- What a child's thumb pushes and pulls on a toy's handset. It should feel secure from either side.
- Heights are from the lever's pivot.
- Lever: its end is a 5 mm square with 0.6 degrees of taper, from 11.5 up to 24.1.
- Handset face: up to 9.6 high round the lever. The lever swings 15 degrees each way, and the knob must not touch the face.
- It goes on from outside after the lever is in place, and is never removed.
- A thumb presses sideways with 30 N, up to 30 high.
- Black; 100,000 a year.

The thumb wants something wide, but the face below wants something narrow. With the lever at 15 degrees, a 16 mm base at 11.5 mm height would dip to about 9.0 and hit the face. A 9 mm neck dips to 9.9 and clears it. So the knob starts at 9 mm and flares to 16 near the top, 18.5 mm above its base.

The top is dished 4 mm deep. That gives the thumb an edge to push and pull on, and takes out plastic that would otherwise sink. A ring about 4.5 mm thick is left round the end of the socket, so a slight sink may still show on the flare.

A square socket 12.7 mm deep takes the whole lever end with 0.05 mm on each side and 0.1 mm at the end for cement, and leaves 1.8 mm of floor under the dish. The square stops it turning. Round the neck the wall is about 2 mm at the flats and 0.9 mm at the corners. ABS moulds and cements well, and the parting runs under the rim.

The part in CadQuery (millimetres):

```python
"""Knob. z = 0 is its lower end, 11.5 above the lever's pivot, and z points outward.

KNOB_Z0 and KNOB_Z1 are heights from the handset's seam, which lies 17 below the pivot.
"""

import cadquery as cq

PLAY = 0.1  # room for cement: across the square, and at the socket's end
SHANK = 5
KNOB_SEAT = 12.6
KNOB_Z0 = 28.5
KNOB_Z1 = 47
KNOB_D = 16
KNOB_NECK = 9
KNOB_EDGE = 0.8


def outline(points):
    """A sketch through corners (x, y, radius)."""
    corners = [(x, y) for x, y, _ in points]
    sketch = cq.Sketch().polygon(corners + corners[:1])
    for x, y, radius in points:
        if radius:
            sketch = sketch.vertices(cq.selectors.NearestToPointSelector((x, y, 0))).fillet(radius).reset()
    return sketch


def make_knob():
    high, r = KNOB_Z1 - KNOB_Z0, KNOB_D / 2
    section = outline([
        (0, 0, 0),
        (KNOB_NECK / 2, 0, 0.5),
        (KNOB_NECK / 2 + 0.2, 8, 3),
        (r - 0.1, 13.5, 4),
        (r, high, KNOB_EDGE),
        (r - 1.8, high, 0.5),
        (r - 3.2, high - 4, 2),
        (0, high - 4, 0),
    ])
    knob = cq.Workplane("XZ").placeSketch(section).revolve(360, (0, 0, 0), (0, 1, 0))
    socket = cq.Workplane("XY").rect(SHANK + PLAY, SHANK + PLAY).extrude(KNOB_SEAT + PLAY, taper=0.6)
    return knob.cut(socket)


result = make_knob()
```
